A scrubber's squeegee trails from a block that swings 10 degrees each way on an upright pin, which stands on the machine's 6 mm steel deck. With the deck's top as datum, the block is 80 mm tall and has a flanged plastic bush at each end, 16.5 mm long, with a 20 mm bore and flanges 30 mm across and 1.5 mm thick; the lower flange rests on the deck. The deck has an 11 mm hole under the pin and can be reached from below. A cable clamp comes down to 100 mm above the deck. When the squeegee hooks on a floor edge, 1,050 N pulls on it 89 mm below the datum. The pin is wetted with detergent and never greased. Need: 800 a year.

Plastic bushes that run wet and without grease need a smooth pin that won't rust, so it is turned from 303 stainless bar.

The shank is 19.94 mm across, a running fit in the bushes. It is 83.4 mm long: 80 mm of block, two 1.5 mm flanges and 0.4 mm of play, so tightening the pin never clamps the block. A 30 mm head, 10 mm high, covers the upper flange and ends 6.6 mm under the cable clamp.

An M10 x 25 bolt from below reaches 19 mm into a thread 24 mm deep. A 5 mm cross hole in the head takes a bar that holds the pin while the bolt is tightened.

The hooked squeegee bends the pin most at the lower bush, about 9 mm up: 1,050 N x 98 mm = 103 Nm. The pin is tapped there, so the stress is 103,000 / 729 mm3 = 141 MPa. The pin's foot, its edge broken by 0.5 mm, tips on a radius of 9.5 mm, so the bolt takes 1,050 x 89 / 9.5 = 9.8 kN. Both have margin.

The part in build123d (millimetres):

```python
"""Kingpin."""

import math
from functools import cache
from build123d import *

SIDES = (1, -1)  # left, right
CUT = Mode.SUBTRACT
Z = Vector(0, 0, 1)
KINGPIN = (20, 23, 30, 1.5)
SWING_BLOCK = ((512, 617), 80)


def sin(a):
    return math.sin(math.radians(a))


def tan(a):
    return math.tan(math.radians(a))


def trace(corners, closed=True):
    """Lines through (u, v) corners; a third number rounds that corner."""
    edges, n, ends = [], len(corners), []
    for k, c in enumerate(corners):
        p = Vector(c[0], c[1])
        if len(c) > 2 and c[2]:
            a, b = ((Vector(*corners[(k + i) % n][:2]) - p).normalized() for i in (-1, 1))
            half = a.get_angle(b) / 2
            ends.append((p + a * (c[2] / tan(half)), p + (a + b).normalized() * (c[2] / sin(half) - c[2]), p + b * (c[2] / tan(half))))
        else:
            ends.append((p,))
    for k, end in enumerate(ends):
        if len(end) == 3:
            edges.append(Edge.make_three_point_arc(*end))
        if (closed or k < n - 1) and (end[-1] - ends[(k + 1) % n][0]).length > 1e-4:
            edges.append(Edge.make_line(end[-1], ends[(k + 1) % n][0]))
    return Wire(edges)


def outline(corners, plane=Plane.XY):
    """A closed sketch through the corners, facing the way its plane does."""
    turning = sum(a[0] * b[1] - b[0] * a[1] for a, b in zip(corners, [*corners[1:], corners[0]]))
    return plane * Face(trace(list(corners) if turning > 0 else list(corners)[::-1]))


def rod(d, start, way, length, mode=Mode.ADD):
    add(Solid.make_cylinder(d / 2, length, Plane(Vector(start), z_dir=way)), mode=mode)


def bore(d, points, plane=Plane.XY, reach=(-20, 20), mode=CUT):
    """Round holes, or with Mode.ADD posts, square to a plane."""
    add([Solid.make_cylinder(d / 2, reach[1] - reach[0], Plane(plane.from_local_coords((*p, reach[0])), z_dir=plane.z_dir)) for p in points], mode=mode)


def spin(section, mode=Mode.ADD):
    """Revolves (r, z) corners about z."""
    revolve(outline(section, Plane.XZ), Axis.Z, mode=mode)


def broken(part, size):
    """Breaks the outside corners of a turned piece: lead-ins for what goes over or into it."""
    def outside(edge):
        p = edge @ 0
        out = Vector(p.X, p.Y).normalized()
        return sum(part.part.is_inside(p + out * (a * 0.1) + Z * (b * 0.1)) for a in SIDES for b in SIDES) == 1
    chamfer(part.edges().filter_by(GeomType.CIRCLE).filter_by(outside), size)


KINGPIN_TAP = (10, 24)
KINGPIN_HEAD = 10


@cache
def make_kingpin():
    d, _, head, flange = KINGPIN
    long = SWING_BLOCK[1] + 2 * flange + 0.4
    with BuildPart() as pin:
        spin([(0, 0), (d / 2 - 0.03, 0), (d / 2 - 0.03, long), (head / 2, long), (head / 2, long + KINGPIN_HEAD), (0, long + KINGPIN_HEAD)])
        broken(pin, 0.5)
        rod(KINGPIN_TAP[0], (0, 0, 0), Z, KINGPIN_TAP[1], CUT)
        bore(5, [(0, long + KINGPIN_HEAD / 2)], Plane.YZ)  # for a tommy bar
    return pin.part


result = make_kingpin()
```
